This gear takes the drive from an idler to the front wheel of a pool robot. Measure outward from the inner face of the idler's teeth. All teeth are module 1.5, 20°.

- The idler has 56 teeth, 9 mm wide, 66 mm away. We need 32 teeth against it.
- The wheel has a ring of 116 inner teeth, its axle 72 mm away. The ring starts at 30 mm, and the wheel's web closes the room at 50. We need 20 teeth there.
- A fixed 8 mm steel pin ends at 29.5 mm. A 15 mm boss surrounds it up to 6.2 mm.
- A side cover, slid on last from outside, offers a plain bore from 9.3 to 26 mm: 34.5 mm wide at the inner end, 34.2 at the outer.

It runs at 145 rpm. In a jam it passes 1.05 N·m. Pool water with some sand is the only lubricant. 80,000 a year.

Both sets of teeth and the journal between them are one acetal moulding, so nothing can slip. Acetal barely swells in water, which keeps the backlash.

The journal is 34.2 mm wide and fills the cover's bore from 9 to 26.5 mm with 0.3 mm of play. It sits right beside the pinion, but the pin has less play: 0.2 mm where the hub's bore is narrowest, from 26 mm outward. So the pin's end takes the pinion's force first, and the cover holds the journal's inner end. In a jam the pin gets at most about 110 N, 23 mm out from its boss. That is 110 x 23 / 50 = 51 MPa, which the steel bears, and it bends by about 0.01 mm. Once the bore has worn some 0.1 mm deep, the cover takes force beside the pinion too. The pinion's tips measure 33 mm, so the cover slides over them.

The pinion runs on to 42 mm and meshes over 12. In a jam its tooth carries 1.05 / 0.015 = 70 N, or 70 / (12 x 1.5 x 0.32) = 12 MPa. The 32 teeth carry 44 N over 9 mm, about 9 MPa.

The inner face is hollowed to clear the boss. Inside, rim, journal and pinion are hollow too, with walls of 2 to 2.5 mm and three ribs, so the teeth don't sink as they cool. The hub's bore ends at 31 mm and shuts the pin in.

CAD program (CadQuery, mm):

```python
"""Front gear. The double gear whose hub runs on a pin, and shuts the pin in.
z points outward from the robot's middle: the inner face of the idler's teeth, from which the brief measures, is at z = 146."""

import math
import cadquery as cq

WALL = 2.5  # this gear's walls
STOUT = 3  # with BLOCK_Y and DRIVE_SHAFT it sets where the hub's bore ends
DRAFT = 0.01  # ribs, bosses and bores, as a slope
LEAN = 0.018  # the small hole through the hub's end, as a slope
MODULE, BACKLASH = 1.5, 0.25
PINION_TEETH = 20
GEAR_TEETH = 32
TRAIN_Y, TRAIN_W, PINION_END = 146, 9, 188
PIN_BORE = 8.2
JOURNAL_D = 34.2
DRUM_Y = 172
BLOCK_Y = 123
DRIVE_SHAFT = 57


def polar(r, angle):
    return r * math.cos(math.radians(angle)), r * math.sin(math.radians(angle))


def peg(d, start, end, draft=DRAFT):
    """A round boss or core pin of diameter d at its start."""
    return turned([(0, start), (d / 2, start), (d / 2 - draft * (end - start), end), (0, end)])


def turned(points):
    """A round piece from its half section (r, z)."""
    return cq.Workplane("XZ").polyline(points).close().revolve(360, (0, 0, 0), (0, 1, 0))


def toothed(count, height, thinner=0):
    """The outline of involute teeth of 20 degrees with one on +x, every face taken back by thinner."""
    pitch = MODULE * count / 2
    base = pitch * math.cos(math.radians(20))
    root, tip = pitch - 1.25 * MODULE - thinner, pitch + MODULE - thinner
    thickness = math.pi * MODULE / 2 - BACKLASH / 2 - 2 * thinner
    start = max(root, base)

    def involute(r):
        return math.sqrt(max(r * r / base**2 - 1, 0)) - math.acos(min(base / r, 1))

    def at(r, side, tooth):
        half = math.degrees(thickness / 2 / pitch + involute(pitch) - involute(max(r, base)))
        return polar(r, tooth * 360 / count + side * half)

    teeth = cq.Workplane("XY", origin=(0, 0, height)).moveTo(*at(root, -1, 0))
    for k in range(count):
        if k:
            teeth = teeth.lineTo(*at(root, -1, k))
        if start > root:
            teeth = teeth.lineTo(*at(start, -1, k))
        teeth = teeth.threePointArc(at(pitch, -1, k), at(tip, -1, k))
        teeth = teeth.lineTo(*at(tip, 1, k))
        teeth = teeth.threePointArc(at(pitch, 1, k), at(start, 1, k))
        if start > root:
            teeth = teeth.lineTo(*at(root, 1, k))
    return teeth.close().val()


GEAR_WEB, GEAR_SEAT = TRAIN_Y + TRAIN_W - WALL, BLOCK_Y - STOUT + DRIVE_SHAFT


def double_gear():
    """A gear of the side train, a journal that runs in the side cover, and right beyond it the pinion for a wheel's ring. The hub is still solid."""
    top, neck, r = TRAIN_Y + TRAIN_W, DRUM_Y + 0.5, JOURNAL_D / 2 - WALL
    wheel = cq.Solid.makeLoft([toothed(GEAR_TEETH, TRAIN_Y, -0.02), toothed(GEAR_TEETH, top, 0.07)], True)
    pinion = cq.Solid.makeLoft([toothed(PINION_TEETH, neck, -0.07), toothed(PINION_TEETH, PINION_END, 0.08)], True)

    # the hollow behind the web, with three ribs left standing in it
    hollow = turned([(0, TRAIN_Y), (20, TRAIN_Y), (19.9, GEAR_WEB), (r, GEAR_WEB), (r - 0.2, neck - WALL), (7, neck - WALL), (6.8, GEAR_WEB), (0, GEAR_WEB)])
    length, height = r + 1 - 5.5, neck - GEAR_WEB - 1
    narrower = 2 * DRAFT * height
    rib = (
        cq.Workplane("XY", origin=(5.5 + length / 2, 0, GEAR_WEB + 1))
        .rect(length - narrower, 2 - narrower)
        .workplane(offset=height)
        .rect(length, 2)
        .loft(ruled=True)
    )
    for angle in (0, 120, 240):
        hollow = hollow.cut(rib.rotate((0, 0, 0), (0, 0, 1), angle))

    return (
        cq.Workplane(obj=wheel)
        .union(peg(JOURNAL_D, top, neck))
        .union(cq.Workplane(obj=pinion))
        .cut(hollow)
        .cut(turned([(7, neck), (10.9, neck), (11.1, PINION_END), (0, PINION_END), (0, GEAR_SEAT + WALL), (6.9, GEAR_SEAT + WALL)]))
        .cut(peg(4.6, GEAR_SEAT, GEAR_SEAT + WALL, LEAN))
    )


r = PIN_BORE / 2
bore = turned([(0, GEAR_WEB), (r + 0.6, GEAR_WEB), (r + 0.18, GEAR_WEB + 0.5), (r, GEAR_SEAT - 5), (r, GEAR_SEAT), (0, GEAR_SEAT)])

result = double_gear().cut(bore)
```
